Between the robot's two bumper bands, a strip closes each flank near the floor, where trolleys and shoes hit it. 6,000 a year.

Datum: mid-length, lower edge, inner face; x along the strip, y up.

- The bands are 42 mm high with their lower edge at y = 0, and their ends stand at x = ±334.4. The strip is joined for good to the band at -x. The band at +x arrives later with the other half and must not touch.
- Chassis lugs back the inner face at x = ±172 and ±295.
- M5 screws pass through at x = ±172, y = 29, also holding the plastic cover above. That cover hangs outside the strip from y = 14 up, with 2.8 mm between the datum face and its inside at the screws, and 2.1 at y = 42; its outside is about 7 mm out at the lower edge. It reaches only to x = ±196 at that edge and ±208 at y = 42; beyond, the next cover starts at y = 43 and leaves the strip bare.
- Bare ankles pass the lower edge.

Knocks at floor level call for steel, and a straight strip needs no tool: laser-cut from 2 mm DC01, folded once, painted after welding to its band. Two millimetres also fits behind the cover, with 0.8 mm to spare at the screws but only 0.1 at the top edge. Paint on both faces, about 0.07 mm each, uses that up, so the plastic will touch the strip there and give slightly.

The lower edge is the delicate place, for ankles and for stiffness. I fold it outward into an open hem 12 mm high and 6 mm thick overall. No cut edge faces down, and the fold stiffens the strip between the lugs. The hem ends 2 mm below the cover and lies about 1 mm inside its face, so the flank looks flush as far as the cover reaches. Past it, over some 137 mm at each end, the strip's face lies bare, 4 mm behind the hem.

There the hem's upper cut edge and its ends are open to ankles, and left square from the laser they would cut skin. So all edges of the blank are rounded to 0.5 mm ahead of folding, and the fold's two free corners have a 5 mm radius. At -x the weld to the band fills the rounding.

The strip is 42 mm high like the bands. At +x it stops 1.5 mm short, so the second half can close without rubbing. The screw holes are slots, 11 mm long and 6.6 high, which let each half shift along the flank by about 3 mm either way before it is tightened.

The part in OpenSCAD (millimetres):

```openscad
// Side skirt. Flat strip with a hem along its lower edge; X along it, Y up, Z outward.

$fn = 96;
eps = 0.01;

FLANK_SCREW_X = 172;
FLANK_SCREW_Z = 71;
SKIRT_Z = 42;
SKIRT_H = 42;
SKIRT_T = 2;
SKIRT_Y = 407.9;  // SKIRT_Y and RAIL_R are inner faces
HEM = 12;
RAIL_R = 529;
RAIL_A = asin((SKIRT_Y + SKIRT_T) / RAIL_R);
SKIRT_L = 2 * RAIL_R * cos(RAIL_A);
SKIRT_SEAM = 1.5;  // each skirt is welded to one rail and ends so far short of the other
SKIRT_SLOT = 11;
SKIRT_CORNER = 5;  // radii of the hem's free corners and of all the blank's edges, for bare ankles
SKIRT_EDGE = 0.5;
CLEAR_M6 = 6.6;
SIDES = [1, -1];

LEFT = -SKIRT_L / 2;
RIGHT = SKIRT_L / 2 - SKIRT_SEAM;
FOLD_R = 1.5 * SKIRT_T;  // outer radius of the fold

module rounded(size) {
    offset(r = SKIRT_EDGE) offset(delta = -SKIRT_EDGE) square(size);
}

// length of sheet with rounded ends, running down from y = 0
module strip(height) {
    translate([LEFT, 0, 0])
        rotate([90, 0, 0])
            linear_extrude(height) rounded([RIGHT - LEFT, SKIRT_T]);
}

module plate() {
    intersection() {
        translate([0, SKIRT_H, 0]) strip(SKIRT_H - FOLD_R + eps);
        translate([LEFT - eps, 0, 0])
            rotate([90, 0, 90])
                linear_extrude(RIGHT - LEFT + 2 * eps) rounded([SKIRT_H, SKIRT_T]);
    }
}

module fold() {
    translate([LEFT, FOLD_R, FOLD_R])
        rotate([90, 0, 90])
            rotate([0, 0, 90])
                rotate_extrude(angle = 180)
                    translate([FOLD_R - SKIRT_T, 0]) rounded([SKIRT_T, RIGHT - LEFT]);
}

// quarter disc with a rounded rim
module hem_corner() {
    rotate_extrude(angle = 90)
        hull() {
            square([SKIRT_CORNER - SKIRT_EDGE, SKIRT_T]);
            for (y = [SKIRT_EDGE, SKIRT_T - SKIRT_EDGE])
                translate([SKIRT_CORNER - SKIRT_EDGE, y]) circle(SKIRT_EDGE);
        }
}

module hem() {
    translate([0, 0, 2 * SKIRT_T])
        hull() {
            translate([0, FOLD_R, 0]) strip(eps);
            translate([RIGHT - SKIRT_CORNER, HEM - SKIRT_CORNER, 0]) hem_corner();
            translate([LEFT + SKIRT_CORNER, HEM - SKIRT_CORNER, 0])
                rotate([0, 0, 90]) hem_corner();
        }
}

// half the slot's section, flared at both faces of the sheet
module slot_profile() {
    difference() {
        translate([0, -eps]) square([CLEAR_M6 / 2 + SKIRT_EDGE, SKIRT_T + 2 * eps]);
        translate([CLEAR_M6 / 2, 0]) rounded([SKIRT_T, SKIRT_T]);
    }
}

module skirt_slot() {
    straight = SKIRT_SLOT - CLEAR_M6;
    for (s = SIDES)
        translate([s * straight / 2, 0, 0]) rotate_extrude() slot_profile();
    rotate([90, 0, 90])
        linear_extrude(straight, center = true)
            for (m = [0, 1]) mirror([m, 0]) slot_profile();
}

module skirt_slots() {
    for (s = SIDES)
        translate([s * FLANK_SCREW_X, FLANK_SCREW_Z - SKIRT_Z, 0]) skirt_slot();
}

module skirt() {
    difference() {
        plate();
        skirt_slots();
    }
    fold();
    hem();
}

skirt();
```
